- Holds a rover's emergency stop station beside an upright post, where people hit the button in a hurry.
- Datum: the post's axis, at the height of the station's underside; x forward, y toward the rover, z up.
- Post: slotted aluminium bar 30 × 30, running on to z 19. An M5 nut sits in its front slot at z −8.
- Station: 68 × 68 base, centred at y −58. M4 threads, 9 deep, lie at (20, 27) and (−20, −27) from its centre. Its cable enters from below, 18 from the centre toward the post, through a 12 mm hole.
- Another collar on the post begins at z 5.
- Load: a blow of 200 N straight down on the button.
- Sun, rain, dust.
- Two a year.

A blow of 200 N at 58 mm tips the bracket with 11.6 N m. A flat plate on one screw would turn on the post, so the bracket is a collar right round it, 17 mm deep. The collar's faces press on the post beside its slots, on 20 mm of flat between the bevelled corners. The play lets the collar tip onto its edges: if 4 mm bears at top and bottom, each takes 11,600 / (17 − 2 × 4 / 3) = 810 N and peaks at 2 × 810 / (20 × 4) = 20 MPa, which PA12 stands, with a strength of some 45 MPa.

Collar, shelf and screw seats in one piece suit powder printing, which needs no tool for two a year.

The shelf is as wide as the station. It thins from 17 mm at the post to 5 mm at the outer edge, where there is little left to bend it.

The collar has 0.2 mm of play at the sides, so it slides on from above. One M5 screw draws its front wall against the post, with 4 mm of nylon under the head. The station's two screws come from below, their heads sunk to leave 4 mm, and a 12 mm hole passes the cable.

The model, in CadQuery:

```python
"""Stop bracket; the post's axis is x = y = 0, and the station's underside lies at z = 857."""

import cadquery as cq

CLEAR = {2.5: 2.9, 3: 3.4, 4: 4.5, 5: 5.5, 6: 6.6, 8: 9, 10: 11}  # clearance holes
SLOT_8_SIDE = 30  # profile 30 x 30, slot 8
POST_T = 4
STOP_Z, STOP_OUT, STOP_SCREWS = 857, 58, [(20, 27, 0), (-20, -27, 0)]


def post_socket(z0, z1, screw_z):
    """The room for a post, and the seat of the M5 screw that holds it."""
    half = SLOT_8_SIDE / 2
    room = cq.Workplane("XY", origin=(-half - 0.3, -half - 0.2, z0)).box(
        2 * half + 0.3, 2 * half + 0.4, z1 - z0, centered=False
    )
    screw = cq.Workplane("YZ", origin=(half, 0, screw_z)).circle(CLEAR[5] / 2).extrude(POST_T)
    head = cq.Workplane("YZ", origin=(half + POST_T, 0, screw_z)).circle(10 / 2).extrude(30)
    return room.union(screw).union(head)


STOP_SCREW_Z = STOP_Z - 8


def make_stop_bracket():
    far = -STOP_OUT - 34
    side = (
        cq.Workplane("YZ")
        .polyline([(22, STOP_Z), (far, STOP_Z), (far, STOP_Z - 5), (-22, STOP_Z - 17), (22, STOP_Z - 17)])
        .close()
        .extrude(34, both=True)
    )
    plan = (
        cq.Workplane("XY", origin=(0, 0, STOP_Z - 20))
        .polyline([(34, far), (34, -26), (23, 22), (-23, 22), (-34, -26), (-34, far)])
        .close()
        .extrude(20)
        .edges("|Z and (not (<Y or >Y))")
        .fillet(6)
        .edges("|Z and <Y")
        .fillet(3)
        .edges("|Z and >Y")
        .fillet(4)
    )

    top = cq.Workplane("XY", origin=(0, -STOP_OUT, STOP_Z))
    screws = top.pushPoints(STOP_SCREWS).circle(CLEAR[4] / 2).extrude(-20)
    heads = top.workplane(offset=-4).pushPoints(STOP_SCREWS).circle(8.5 / 2).extrude(-20)
    opening = top.center(0, 18).circle(12 / 2).extrude(-20)

    return (
        side.intersect(plan)
        .cut(post_socket(STOP_Z - 20, STOP_Z, STOP_SCREW_Z))
        .cut(screws)
        .cut(heads)
        .cut(opening)
    )


result = make_stop_bracket()
```
